On this pin a robot thumb turns 35° at its base. One is used in each hand, 1,000 a year.

All distances are from the pin's middle.

- The bracket's arm holds the pin fast in a 2.48 mm hole, out to 3.3 mm on each side.
- The thumb turns on two bronze bushes with 2.53 mm bores. They reach from 3.5 to 8.6 mm on each side.
- The thumb's two cover halves have 2.8 mm holes there. Their outer seats lie 9.5 mm out, in recesses 3.6 mm wide. The pin has to keep the halves from spreading, without clamping them, and must let them be taken off from outside.
- Each bush loads the pin with about 95 N.
- Indoor use, greased.

The bores settle the diameter at 2.5 mm: a press fit in the arm and 0.03 mm of play in the bushes. The load acts about 2.75 mm outside the arm. That bends the pin at the arm's face with 95 × 2.75 = 260 N mm, or 170 MPa. Hardened 420 stainless bears this easily and gives the bronze a hard, smooth partner.

The pin is 19.4 mm long, so each end stands 0.2 mm beyond the cover's seat. A small screw in each end is tightened against the pin itself, and its head keeps the cover on while the cover still turns.

Both ends are therefore tapped M1.6, 3.6 mm deep. The drilled holes end 4.7 mm from the middle, so the pin is solid where it is bent most. The blank is turned and tapped first, then hardened and ground.

CAD program (OpenSCAD, mm):

```openscad
// Base pivot.

$fn = 96;

PIN = 2.5;
TAPPED = [3.6, 4.6];  // thread and drilled depth of a blind M1.6 hole
length = 19.4;

half = length / 2;

// Turns [diameter, z] points about z.
module lathe(profile) {
    rotate_extrude()
        polygon([for (p = profile) [p[0] / 2, p[1]]]);
}

upper = [
    [PIN, half - 0.15],
    [PIN - 0.3, half],
    [1.6, half],
    [1.6, half - TAPPED[0]],
    [1.25, half - TAPPED[0]],
    [1.25, half - TAPPED[1]],
    [0, half - TAPPED[1] - 0.4]
];
lower = [for (i = [len(upper) - 1 : -1 : 0]) [upper[i][0], -upper[i][1]]];

lathe(concat(upper, lower));
```
